- A standoff that holds an ABS service cover at the right height over a frame rail, in seawater down to 6,000 m.
- The rail's face and the cover's underside are 14.6 mm apart.
- One M5 screw runs through the standoff into the rail.
- The standoff is bonded to the cover and moves with it: up to 1.7 mm one way past the screw and 0.8 mm the other.
- The nearest neighbour's edge is 25 mm from the screw's axis.
- Load: the screw's clamping, and a hand leaning on the cover.
- 48 a year.

This is a plain ring, 14.6 mm long to fill the gap exactly. I turn it from ABS rod, the same plastic as the cover, so the two bond well and shrink together.

The bore is what matters. The ring travels with the cover while the screw stays in the rail, so a close hole would jam. A 9 mm bore leaves 2 mm round an M5 screw, enough for the 1.7 mm of travel.

The outside is 40 mm. That gives a broad foot which slides on the rail without tipping and a large face for the adhesive, and even after its travel it stays over 3 mm clear of the nearest neighbour. The edges are lightly chamfered.

The part in FreeCAD (millimetres):

```python
"""Cover post."""

import FreeCAD as App
import Part
from FreeCAD import Vector

HALF = 300
SKIN = 12.7
INSIDE = HALF - SKIN
COVER_POST = (40, 9)
THICK = 12.7
SIDE_Y = 260
SIDE_FACE = SIDE_Y + THICK                          # the rail's outer face; the cover's underside lies at INSIDE

edge = 0.5
length = INSIDE - SIDE_FACE

post = Part.makeCylinder(COVER_POST[0] / 2, length)
bore = Part.makeCylinder(COVER_POST[1] / 2, length + 2, Vector(0, 0, -1))
post = post.cut(bore)

# chamfered edges, outside and in the bore, at both ends
rims = [e for e in post.Edges if isinstance(e.Curve, Part.Circle)]
result = post.makeChamfer(edge, rims)
Part.show(result)
```
